A tiller's rotor is a steel tube, 76.1 mm outside and 6 mm thick, with blades along it. At each end it hangs on a short shaft that has a 160 mm flange, four M16 tapped holes on a 125 mm circle and a 49.95 mm spigot. A 2 mm sheet cup is clamped in between, and the spigot stands 8 mm beyond it toward the rotor. Design the piece that closes the tube's end and takes these screws, which are put in from the rotor's side. It passes on up to 1,147 N m, with shocks from stones, and the rotor must run true over its 1.35 m. It has to come off in the field. Two per rotor, so 800 a year.

A round plate welded to the tube does this: 160 mm across like the shaft's flange, 11 mm thick, in S355, which takes the weld and the shocks. The four 16.5 mm holes lie on the 125 mm circle. The M16 heads then keep about 10 mm from the tube, enough for the weld bead and a spanner.

The screws only clamp. The torque goes through friction, 1,147 / 0.0625 = 18 kN in all, which four M16 screws hold with ease.

Centring is the job of a 50 mm bore on the spigot, with 0.05 mm of play. A laser-cut hole isn't true enough, and welding would shift it. So the blank is cut from thicker plate with a smaller hole, welded on, then faced and bored in line with the other end. The four screw holes are drilled in that same setting, not cut in the blank: they leave an M16 only 0.25 mm all round, which a shift in welding would soon use up. Those machined faces stay free of paint.

The part in CadQuery (millimetres):

```python
"""Rotor end."""

import cadquery as cq

ROTOR_END_T = 11
ROTOR_END_D = 160
ROTOR_BOLT_R = 62.5
PILOT_D = 50

result = (
    cq.Workplane("XY")
    .circle(ROTOR_END_D / 2)
    .circle(PILOT_D / 2)
    .polarArray(ROTOR_BOLT_R, 45, 360, 4)
    .circle(16.5 / 2)
    .extrude(ROTOR_END_T)
)
```
